Sixty times a year we need the piece that joins a 20 mm motor slider, its guide rail and a hinged link. From the point where the slider's axis meets the rear face, the slider's M8 screw, with 17 mm spherical washers on both sides, must float 6 mm up and down and 1 mm sideways; the slider's end stands 4.5 mm inside that face, then come a disc spring 0.8 mm high, the rear washers, 5.3 mm high, and a 0.5 mm slide plate, with the same washers and slide plate again in front; the motor's 24 mm wiper lip comes 1.3 mm into the face when the stop bar gives; the 15 x 12.5 mm rail enters from behind with its underside 48.5 mm below and an M5 thread in that underside 7 mm ahead; and the link's 8 mm pin lies 29 mm ahead and 18.5 mm below, in two 12 x 12 mm needle bearings between cheeks 41 mm apart. A 12 mm wide stop bar meets the rear face from 25 mm above the axis upwards with 3.8 kN, a buffer with an M4 stud stands 39.5 mm below, 5 mm ahead and 25.25 mm to the far side, and the hinge carries 510 N in work; when a motor holds the link on that buffer, buffer and hinge each take 1.4 kN, and at least 2 kN as the link strikes it.

Everything here rides on a fast slide, so I mill it from 7075 and anodise it. The body is 40 mm wide and 17 mm thick.

The slider's screw passes through an upright slot of 10 x 20 mm, which gives the float asked for. Behind it a 22 mm wide recess takes the washers and leaves a web of 5.4 mm. The rail sits in a pocket 14 mm deep with drilled corners, because a cutter can't leave sharp ones, and a countersunk M5 holds it from below.

The hinge lug is bored right through in one pass, so both bearings line up. Seats of 16 mm at its sides take thrust rings.

A 15 mm wide tab rises to 30 mm and gives the stop bar 4.9 mm of contact. The recess reaches up into its root, so I join it with 8 mm radii. This place is highly stressed and needs a test. A ledge on the far side carries the buffer.

The floor under the rail is 9.5 mm thick, down to 58 mm below the axis, and its screw is an M5 x 16. The stop bar's 3.8 kN acts 70 mm above the rail. Less what the slider's own mass takes, about 160 N m reaches the 14 mm deep pocket and presses with 17 kN on the rear half of its floor. At 5.5 mm thick, that floor would see about 750 MPa, and 7075 yields at about 500. At 9.5 mm it sees about 250 MPa.

The part in OpenSCAD (millimetres):

```openscad
// Lower front plate.

$fn = 96;
eps = 0.01;

CLEAR = 5.5;  // M5, ISO 273 medium
SUNK_HEAD = 11.2;  // countersunk, M5 to ISO 10642: head diameter
LEAD = 0.3;  // lead-in at a hole's mouth
RAIL_W = 15;
RAIL_H = 12.5;
RAIL_Z = -48.5;
// pocket in the front plate, with drilled corners
RAIL_IN = 14;
RAIL_PLAY = 0.04;
RELIEF_D = 4;
RELIEF_IN = 1;
SLIDER_D = 20;
SLIDER_SUNK = 4.5;
WASHER_SET = 5.3;
SPRING_H = 0.8;  // fitted; it then presses with 330 N, more than the motor's peak, so the coupling stays shut
// the slider floats so far up and down in its plate when the rail bends, and so far sideways
FLOAT = 6;
FLOAT_SIDE = 1;
// widths of the oblongs for the screw and for the slider
FLOAT_D = 8 + 2 * FLOAT_SIDE;
RECESS_D = SLIDER_D + 2 * FLOAT_SIDE;
SLIDE_T = 0.5;
RECESS_DEEP = SLIDER_SUNK + SPRING_H + WASHER_SET + SLIDE_T;
LOWER_SINK = 0.5;
// room for the front washers and the screw's head to float, cut into the lug's root
FLOAT_L = 4.5;
FLOAT_CONE = 7.5;
// for the wiper's lip while the stop bar gives
LIP_ROOM_D = 24;
LIP_ROOM = 1.5;
PLATE_W = 40;
PLATE_T = 17;
PLATE_BOTTOM = -58;  // leaves a floor of 9.5 under the rail, which takes the stop bar's moment
PIN_X = -29;
LOWER_TOP = 12;
TAB_TOP = 30;
TAB_W = 15;
TAB_R = 2;
TAB_ROOT = 8;  // the tab hangs on the walls between this radius and the slider's recess, which take the stop bar's force
LOWER_PIN = -18.5;
// on the far side of the lower plate; it carries the heel buffer
LEDGE_W = 10;
LEDGE_H = 10;
LEDGE_T = 11;
LEDGE_ROOT = 3.5;
EYE_R = 9.5;
TRUSS_W = 60;
SIDE_GAP = 0.5;
FORK_W = PLATE_W + 2 * SIDE_GAP;
BEARING_D = 12;
BEARING_BORE = BEARING_D - 0.02;
RING_D = 16;
RING_SUNK = 1.5;
LIFT_BUFFER_M = 4;
HEEL_BELOW = 9;
HEEL_LEVER = 24;
HEEL_BUFFER_L = 12;
HEEL_X = PIN_X + HEEL_LEVER;
HEEL_Y = (TRUSS_W + FORK_W) / 4;
LEDGE_TOP = LOWER_PIN - HEEL_BELOW - HEEL_BUFFER_L;
SIDES = [-1, 1];

// Extrudes a profile drawn in y and z forwards from the rear face.
module forwards(deep) {
    translate([-deep, 0, 0])
        rotate([90, 0, 90])
            linear_extrude(deep)
                children();
}

// A stepped hole below z = 0, from [diameter, depth] pairs, with a 45 degree lead-in.
module hole(steps, lead = LEAD) {
    mouth = steps[0][0] / 2 + lead;
    rotate_extrude()
        polygon([
            [0, eps], [mouth, eps], [mouth, 0],
            for (i = [0 : len(steps) - 1])
                each [
                    [steps[i][0] / 2, i == 0 ? -lead : -steps[i - 1][1]],
                    [steps[i][0] / 2, -steps[i][1]]
                ],
            [0, -steps[len(steps) - 1][1]]
        ]);
}

// A hinge lug from the side.
module lug(face_x, pin_x, z) {
    translate([pin_x, z]) {
        circle(EYE_R);
        translate([0, -EYE_R])
            square([face_x - pin_x + eps, 2 * EYE_R]);
    }
}

// One half of a hinge's bore, with the seat for a thrust ring.
module bearing_bore(width) {
    hole([[RING_D, RING_SUNK], [BEARING_BORE, width / 2 + eps]]);
}

// The tab reaches up to the lower stop bar.
module lower_outline() {
    offset(r = -TAB_ROOT) offset(delta = TAB_ROOT) {
        offset(r = TAB_R) offset(delta = -TAB_R) {
            translate([-PLATE_W / 2, PLATE_BOTTOM])
                square([PLATE_W, LOWER_TOP - PLATE_BOTTOM]);
            translate([-TAB_W / 2, PLATE_BOTTOM])
                square([TAB_W, TAB_TOP - PLATE_BOTTOM]);
        }
        // square corners at the bottom
        translate([-PLATE_W / 2, PLATE_BOTTOM])
            square([PLATE_W, 2 * TAB_R]);
    }
}

module ledge_outline() {
    translate([PLATE_W / 2 - eps, LEDGE_TOP - LEDGE_H])
        square([LEDGE_W + eps, LEDGE_H]);
    difference() {
        translate([PLATE_W / 2 - eps, LEDGE_TOP - LEDGE_H - LEDGE_ROOT])
            square([LEDGE_ROOT + eps, LEDGE_ROOT + eps]);
        translate([PLATE_W / 2 + LEDGE_ROOT, LEDGE_TOP - LEDGE_H - LEDGE_ROOT])
            circle(LEDGE_ROOT);
    }
}

// Upright about the slider's axis, and as much longer than wide as the coupling floats.
module oblong(d) {
    hull()
        for (s = SIDES)
            translate([0, s * (FLOAT - FLOAT_SIDE)])
                circle(d = d);
}

// Room at the front for the washers and the screw's head.
module front_room(sink) {
    hull()
        for (s = SIDES)
            translate([sink - PLATE_T, 0, s * (FLOAT - FLOAT_SIDE)])
                rotate([0, -90, 0]) {
                    cylinder(d = RECESS_D, h = FLOAT_L);
                    translate([0, 0, FLOAT_L])
                        cylinder(r1 = RECESS_D / 2, r2 = RECESS_D / 2 - FLOAT_CONE, h = FLOAT_CONE);
                }
}

module rail_pocket() {
    translate([0, RAIL_Z + (RAIL_H + RAIL_PLAY) / 2]) {
        square([RAIL_W + RAIL_PLAY, RAIL_H + RAIL_PLAY], center = true);
        for (i = SIDES, j = SIDES)
            translate([i * (RAIL_W / 2 - RELIEF_IN), j * (RAIL_H / 2 - RELIEF_IN)])
                circle(d = RELIEF_D);
    }
}

// The origin is where the slider's axis meets the rear face.
difference() {
    union() {
        forwards(PLATE_T) lower_outline();
        rotate([90, 0, 0])
            linear_extrude(PLATE_W, center = true)
                lug(-PLATE_T, PIN_X, LOWER_PIN);
        forwards(LEDGE_T) ledge_outline();
    }

    for (s = SIDES)
        translate([PIN_X, s * PLATE_W / 2, LOWER_PIN])
            rotate([-90 * s, 0, 0])
                bearing_bore(PLATE_W);

    // the coupling's room
    translate([eps, 0, 0]) {
        forwards(LIP_ROOM + eps) circle(d = LIP_ROOM_D);
        forwards(RECESS_DEEP + eps) oblong(RECESS_D);
        forwards(PLATE_T + eps) oblong(FLOAT_D);
    }
    front_room(LOWER_SINK);

    // the rail's pocket
    translate([eps, 0, 0])
        forwards(RAIL_IN + eps) rail_pocket();
    translate([-RAIL_IN / 2, 0, PLATE_BOTTOM])
        rotate([180, 0, 0])
            hole([[CLEAR, RAIL_Z - PLATE_BOTTOM + eps]], lead = (SUNK_HEAD - CLEAR) / 2);

    // the heel buffer's hole
    translate([HEEL_X, HEEL_Y, LEDGE_TOP - LEDGE_H - LEDGE_ROOT])
        cylinder(d = LIFT_BUFFER_M, h = LEDGE_H + LEDGE_ROOT + eps);
}
```
